Sheets like this make up the iron core of a servo motor's rotor, 75 mm long in all. Sizes in mm from the shaft axis.
- Shaft: seat 20.04 across, with three keyways 3 wide, floor at 8.4, at 0°, 130° and 260°.
- Magnets: eight around, 11 wide and 3 thick, with a flat base at 14.7 and a curved top at 17.7. They are glued on and need a side stop against the torque.
- The core has three equal rows. To smooth the motion, the magnets of each row must stand 5° behind those of the row before; one kind of sheet should serve all three.
- Peak torque 9.2 N m; 3000 rpm.
- The core carries the magnets' flux.
- 1,500,000 a year.

One kind of sheet can give three angles if the shaft does the turning. I put a single tab in the bore, in line with a magnet. Moved to the next keyway, the sheet turns 130°, which is three magnet pitches of 45° less the 5° wanted.

At 1.5 million a year this is progressive-die work, in 0.5 mm M400-50A.

The tab is 2.9 wide in a 3 mm keyway, and its tip stops 0.2 above the floor, so the 20 mm bore does the centring, with a firm press of 0.04 on the shaft. Each tab carries 9.2 N m / 150 / 9.3 mm = 6.6 N at peak, which is little for its edge.

Outside, the 33 mm disc has eight flat pockets, 11.2 wide for the magnet and its glue. They are about 0.8 deep at their ends, enough of a side stop for 24 N on each magnet. The ribs between them are 0.9 wide at the root, more than the sheet's thickness, so they punch cleanly. Behind each magnet 4.7 mm of iron carries the flux.

The model, in CadQuery:

```python
"""Rotor lamination."""

import cadquery as cq

SHEET = 0.5
POLES = 8
ROTOR_D, BAND_T = 36, 0.3
MAGNET_W = 11
MAGNET_H = 3
MAGNET_R = ROTOR_D / 2 - BAND_T
FACET = MAGNET_R - MAGNET_H
CORE_D, CORE_BORE, GLUE_GAP = 33, 20, 0.2
TAB_W = 2.9
TAB_TIP = 8.6


def rotor_body():
    """Eight shallow pockets place the magnets and take their torque."""
    pockets = (
        cq.Workplane("XY")
        .polarArray(FACET + MAGNET_H / 2, 0, 360, POLES)
        .rect(MAGNET_H, MAGNET_W + GLUE_GAP)
        .extrude(SHEET)
    )
    return cq.Workplane("XY").circle(CORE_D / 2).extrude(SHEET).cut(pockets)


def rotor_bore():
    tab = (
        cq.Workplane("XY")
        .center(TAB_TIP + CORE_BORE / 4, 0)
        .rect(CORE_BORE / 2, TAB_W)
        .extrude(SHEET)
        .edges("|Z")
        .fillet(0.3)
    )
    return cq.Workplane("XY").circle(CORE_BORE / 2).extrude(SHEET).cut(tab)


result = rotor_body().cut(rotor_bore())
```
